- Fixed half of a gear hobbing head: carries the slide that shifts the hob ±225 along y.
- Datum: back of the mounting flange on the swivel axis; x forward, z up.
- Machine side: 1,080 face, cut off 380 below the axis; bore 300 x 16; M30 threads on an 880 circle, 22.5, 45 and 135 degrees to each side of the top.
- Slide: y = -575 to 1,010 in mid shift, z = ±280. It bears at x = 150, grips behind x = 110, and is guided at z = ±230. Four of its M16 strip screws lie close in front of the flange, with their heads toward it, at y = -142.5 and 217.5, z = ±260.
- Two 60 kN clamps at z = ±155 need 28 mm T-slots.
- Shift screw: diameter 50, axis x = 98, z = 0, far end at y = -87, 30 kN. Four M12 screws hold its bearing housing at y = -800; they stand at x = 66 and 130, z = ±100. Nut block: y = -545 to -465, z = ±62, back to x = 50.
- Cutting oil: G1/2 hose from above; 7/8-14 pipe forward at x = 130, z = 325.
- Cutting force 20 kN at x = 520. Six a year.

This part joins a round flange to a long straight way, and both must stay true to each other. One grey iron casting does that without a joint. It is cast round a foam pattern, milled in one piece, and its ways are scraped.

The guide is 1,600 long. At one end of the shift the whole slide lies on it; at the other, 1,150 of the slide's 1,585 still does. Lips 40 thick give the slide's strips something to grip.

All six flange screws lie above or below the slide's ±280, so the head can be changed without taking the slide off. Their heads are sunk 30 into the 60 flange. Four 28 mm holes through the flange let the hidden strip screws in from behind.

A channel 152 wide takes the nut block. It ends at y = -240, where the block arrives after 225, so it also stops the slide. The T-slots run right through, which lets the cutter enter and leave at the ends. A boss on the flange turns the oil from hose to pipe. Two pockets take out iron between the slots.

CAD program (FreeCAD, mm):

```python
"""Hob head base."""

import math
import FreeCAD as App
import Part
from FreeCAD import Vector


def row(first, last, count):
    return [first + (last - first) * k / (count - 1) for k in range(count)]


def both(half):
    return (-half, half)


def middle(span):
    return (span[0] + span[1]) / 2


SIDES = (-1, 1)
EAST = Vector(1, 0, 0)
WEST = Vector(-1, 0, 0)
SOUTH = Vector(0, -1, 0)
UP = Vector(0, 0, 1)
PITCH = {4: 0.7, 5: 0.8, 6: 1, 8: 1.25, 10: 1.5, 12: 1.75, 16: 2, 20: 2.5, 24: 3, 30: 3.5}
CLEAR = {4: 4.5, 5: 5.5, 6: 6.6, 8: 9, 10: 11, 12: 13.5, 16: 17.5, 20: 22, 24: 26, 30: 33}  # ISO 273
CAP_HEAD = {4: (7, 3), 5: (8.5, 4), 6: (10, 5), 8: (13, 6), 10: (16, 8), 12: (18, 10), 16: (24, 14), 20: (30, 17), 24: (36, 19), 30: (45, 22)}  # ISO 4762: head, key
PIPE = {"G1/8": (9.73, 0.907), "G1/4": (13.16, 1.337), "G1/2": (20.96, 1.814), "G1": (33.25, 2.309), "7/8-14": (22.225, 1.814)}  # ISO 228 and 11926: diameter, pitch
PORT_DEEP = {"G1/8": 12, "G1/2": 18, "G1": 24, "7/8-14": 20}
T_SLOT = (28, 46, 20, 48)  # T-slot 28, DIN 650: throat, room, its height, floor
PLAY = 0.05
FLANGE_D = 1080
FLANGE_T = 60
FLANGE_SPIGOT = 300
FLANGE_CIRCLE = 880
FLANGE_FLAT = -380  # the flanges are cut off below, to pass over the work
Y_TRAVEL = 225
GUIDE_X, GUIDE_Y, GUIDE_Z, GUIDE_LIP = (15, 150), 800, 200, (110, 230)  # the lips' back and edge
SHIFT_Y = (Y_TRAVEL - GUIDE_Y, 1010)
SHIFT_Z = 280
SHIFT_STRIP = 25.4
OIL_BOSS = (70, 130, 325)
Y_SCREW_X = 98
Y_NUT_Y = (-545, -465)
SHIFT_CLAMP_Z = 155
SHIFT_STRIP_EDGE = 20


def block(xs, ys, zs):
    return Part.makeBox(xs[1] - xs[0], ys[1] - ys[0], zs[1] - zs[0], Vector(xs[0], ys[0], zs[0]))


def oblong(xs, ys, zs, radius):
    """A block whose edges along x are rounded."""
    box = block(xs, ys, zs)
    return box.makeFillet(radius, [e for e in box.Edges if e.BoundBox.XLength > 1])


def rod(at, way, d, span):
    """A cylinder over the span of the axis that runs the given way from a point."""
    low, high = sorted(span)
    return Part.makeCylinder(d / 2, high - low, at + way * low, way)


def clear_holes(screws, way, d, grip, sunk=0):
    """Clearance holes under screws, with counterbores if the heads are sunk."""
    holes = [rod(at, way, CLEAR[d], (0, -grip)) for at in screws]
    if sunk:
        holes += [rod(at, way, CAP_HEAD[d][0] + (2 if d < 20 else 4), (0, sunk)) for at in screws]
    return holes


def tapped_holes(screws, way, d, length):
    """Threads for screws of that length, cut two pitches past their tips."""
    return [rod(at, way, d, (0, -length - 2 * PITCH[d])) for at in screws]


def oil_port(at, way, size, passage, length):
    """A pipe thread with a drilled passage under it."""
    return [rod(at, way, PIPE[size][0], (0, -PORT_DEEP[size])), rod(at, way, passage, (0, -length))]


HOB_HEAD_BOLTS = [Vector(FLANGE_T / 2, s * FLANGE_CIRCLE / 2 * math.sin(math.radians(angle)), FLANGE_CIRCLE / 2 * math.cos(math.radians(angle)))
                  for s in SIDES for angle in (22.5, 45, 135)]
SHIFT_STRIP_SCREWS = [Vector(GUIDE_LIP[0] - PLAY - SHIFT_STRIP, middle(SHIFT_Y) + y, z)
                      for z in both(SHIFT_Z - SHIFT_STRIP_EDGE) for y in row(-720, 720, 5)]
OIL_OUTLET, OIL_INLET = Vector(OIL_BOSS[1], 0, OIL_BOSS[2]), Vector(OIL_BOSS[1] - 42, 0, OIL_BOSS[2] + 55)
LANTERN_SCREWS = [Vector(Y_SCREW_X + x, -GUIDE_Y - 20, z) for x in both(32) for z in both(100)]


def t_section(top):
    throat, room, high, floor = T_SLOT
    half = [(throat / 2, top), (throat / 2, top - floor + high), (room / 2, top - floor + high), (room / 2, top - floor)]
    return half + [(-y, z) for y, z in half[::-1]]


def head_flange():
    half = math.sqrt((FLANGE_D / 2) ** 2 - FLANGE_FLAT ** 2)
    left, right = Vector(0, -half, FLANGE_FLAT), Vector(0, half, FLANGE_FLAT)
    rim = Part.Arc(left, Vector(0, 0, FLANGE_D / 2), right).toShape()
    flat = Part.LineSegment(right, left).toShape()
    flange = Part.Face(Part.Wire([rim, flat])).extrude(EAST * FLANGE_T)
    return flange.fuse(rod(Vector(0, 0, 0), EAST, FLANGE_SPIGOT - 0.05, (0, -15)))


def guide_slot(clamp_z):
    points = [Vector(x, -GUIDE_Y, clamp_z + across) for across, x in t_section(GUIDE_X[1])]
    return Part.Face(Part.makePolygon(points + points[:1])).extrude(Vector(0, 2 * GUIDE_Y, 0))


base = head_flange().fuse([
    block(GUIDE_X, both(GUIDE_Y), both(GUIDE_Z)),
    block((GUIDE_LIP[0], GUIDE_X[1]), both(GUIDE_Y), both(GUIDE_LIP[1])),
    oblong((FLANGE_T, OIL_BOSS[1]), both(OIL_BOSS[0] / 2), (OIL_BOSS[2] - OIL_BOSS[0] / 2, OIL_INLET.z), 8),
]).removeSplitter()
base = base.cut(clear_holes(HOB_HEAD_BOLTS, EAST, 30, FLANGE_T / 2, FLANGE_T / 2))
base = base.cut(oblong((45, GUIDE_X[1]), (-2 * GUIDE_Y, Y_NUT_Y[1] + Y_TRAVEL), both(76), 12))  # the nut's channel, whose end stops the slide
base = base.cut(oblong((65, GUIDE_X[1]), (-GUIDE_Y, -50), both(30), 20))
base = base.cut([guide_slot(z) for z in both(SHIFT_CLAMP_Z)])
base = base.cut([oblong((FLANGE_T, GUIDE_X[1]), (y - 180, y + 180), both(110), 40) for y in (170, 560)])
for port in (oil_port(OIL_OUTLET, EAST, "7/8-14", 15.875, 56),
             oil_port(OIL_INLET, UP, "G1/2", 14.287, OIL_INLET.z - OIL_BOSS[2])):
    for hole in port:
        base = base.cut(hole)
base = base.cut(tapped_holes(LANTERN_SCREWS, SOUTH, 12, 45))
base = base.cut([rod(at, WEST, 28, (0, GUIDE_LIP[0])) for at in SHIFT_STRIP_SCREWS if abs(at.y) < FLANGE_CIRCLE / 2])  # the strips' screws go in through these

result = base.removeSplitter()
Part.show(result)
```
